The front arm of each track carries a small rocking bogie with two wheel axles. Two equal side plates, welded to a pivot tube and to both axles, make its frame. Design that side plate.

Take the pivot as zero, with y rearward and z up. The tube there is 22 mm across. The axles are 20 mm: one at (−59, +10), the other at (+48, −32). The bogie rocks between the arm's own plates, whose inner faces are 15.2 mm from the middle; keep your outer face at 14 mm. The track's guide horns pass below, and come up to 29 mm under the axles' centres.

On a stair edge one axle takes 2.5 kN, half of it on each plate. It wades and is thrown about in grit. Yearly need: 240.

Three round parts have to be held in one plane, so the cheek is a flat plate with two straps that run from the pivot to the axles. It is rounded at 17 mm about the pivot and 16 mm about each axle. That keeps it 13 mm above the guide horns.

The holes are 22.2 and 20.2 mm, so tube and axles slip in for welding, and 5.9 mm of metal is left round each.

The front axle is the worse one: 1,250 N × 59 mm = 74 N m at the pivot. Across the hole, with 4.76 mm of plate, the section modulus is 4.76 × (34³ − 22.2³) / (6 × 34) = 662 mm³, which gives 111 MPa before the welded tube helps. S355 leaves a factor of three for blows.

Laser cutting gives holes that are good enough for welding. The plate is tumbled first, and powder-coated after welding.

CAD program (FreeCAD, mm):

```python
"""Bogie cheek 1. Here x runs rearward, y up and z through the plate; the pivot lies at (-307, 100), not at zero."""

import FreeCAD as App
import Part
from FreeCAD import Vector
from math import acos, atan2, cos, degrees, dist, radians, sin

CHEEK_T = 4.76
BAND_T = 12
LUG_H = 11
WHEEL_D = 90
WHEEL_Z = WHEEL_D / 2 + BAND_T + LUG_H
WHEELS = [(-366, 110), *[(y, WHEEL_Z) for y in (-259, -132, 2, 126, 290)]]
AXLE_D = 20
BOGIES = {0: ((-307, 100), WHEELS[0:2]), 2: ((64, 102), WHEELS[3:5])}  # arm: pivot, wheels
HUB_D = 22


def polar(r, angle, about=(0, 0)):
    return Vector(about[0] + r * cos(radians(angle)), about[1] + r * sin(radians(angle)), 0)


def holes(shape, d, z0, z1, spots):
    return shape.cut([Part.makeCylinder(d / 2, z1 - z0, Vector(x, y, z0)) for x, y in spots])


def belt_line(circles):
    """Straights and arcs, anticlockwise round circles (x, y, r)."""
    pairs = zip(circles, circles[1:] + circles[:1])
    leave = [degrees(atan2(b[1] - a[1], b[0] - a[0]) - acos((a[2] - b[2]) / dist(a[:2], b[:2]))) for a, b in pairs]
    edges = []
    for k, c in enumerate(circles):
        after, start = circles[(k + 1) % len(circles)], leave[k - 1]
        sweep_angle = (leave[k] - start) % 360
        edges.append(Part.Arc(*[polar(c[2], start + sweep_angle * f, c) for f in (0, 0.5, 1)]).toShape())
        edges.append(Part.LineSegment(polar(c[2], leave[k], c), polar(after[2], leave[k], after)).toShape())
    return edges


k = 0

pivot, wheels = BOGIES[k]
arms = []
for wheel in wheels:
    outline = Part.Wire(belt_line([(*pivot, 17), (*wheel, 16)]))
    arms.append(Part.Face(outline).extrude(Vector(0, 0, CHEEK_T)))
cheek = arms[0].fuse(arms[1]).removeSplitter()
cheek = holes(cheek, HUB_D + 0.2, 0, CHEEK_T, [pivot])
cheek = holes(cheek, AXLE_D + 0.2, 0, CHEEK_T, wheels)

result = cheek
Part.show(result)
```
